Design the roller that turns a toothed belt through 75° inside the head of a linear axis. The belt is 25 mm wide, runs with its smooth back on the roller, 17.5 mm from the axis, and loads it with up to 2,040 N at about 510 rpm. The roller turns on two sealed ball bearings, 12 x 28 x 8 mm, whose inner rings stand 14 mm apart against a 16 mm collar on a fixed axle. Flanges on the neighbouring pulley guide the belt sideways, and the head's walls are 76 mm apart. The air carries light dust. 800 a year.

The belt's path sets the diameter at 35 mm. A width of 30 mm gives the belt 2.5 mm to wander on each side, and it also puts the outer faces of the bearings flush with the roller's ends. The pulley does the guiding, so the roller needs no flanges.

I turn it from 6061 bar, which keeps the inertia low when the axis reverses. Anodising protects the surface from the belt and the dust.

Each end has an 8 mm deep seat, bored 0.02 mm under the bearing's 28 mm for a press fit. The 24 mm bore between them leaves a 2 mm shoulder for the outer rings and clears the axle's collar. Over the bearings 3.5 mm of wall remains. Half-millimetre chamfers lead the bearings in and break the edges at the belt.

CAD program (build123d, mm):

```python
"""Idler roller."""

from build123d import *

LEAD = 0.5  # lead-in of bores and shafts
TIGHT = 0.02
IDLER_D = 35
IDLER_W, IDLER_BORE = 30, 24
B6001 = (12, 28, 8, 17.1, 0.3)  # bore, outside, width, over the inner ring, corners
Z = Vector(0, 0, 1)
BOTH = (-1, 1)
UNDER_TOP = (Align.CENTER, Align.CENTER, Align.MAX)


def on_face(normal, points):
    return Locations(*[Plane(origin=point, z_dir=normal) for point in points])


def bored_seat(d, depth):
    Hole(d / 2, depth)
    Cone(d / 2, d / 2 + LEAD, LEAD, align=UNDER_TOP, mode=Mode.SUBTRACT)


def rims(part, axis):
    """The outlines of the two faces that lie furthest apart along the axis."""
    faces = part.faces().filter_by(axis).group_by(axis)
    return [edge for face in (*faces[0], *faces[-1]) for edge in face.outer_wire().edges()]


with BuildPart() as roller:
    Cylinder(IDLER_D / 2, IDLER_W)
    chamfer(rims(roller, Axis.Z), LEAD)
    Hole(IDLER_BORE / 2, IDLER_W)
    for side in BOTH:
        with on_face(side * Z, [(0, 0, side * IDLER_W / 2)]):
            bored_seat(B6001[1] - TIGHT, B6001[2])

result = roller.part
```
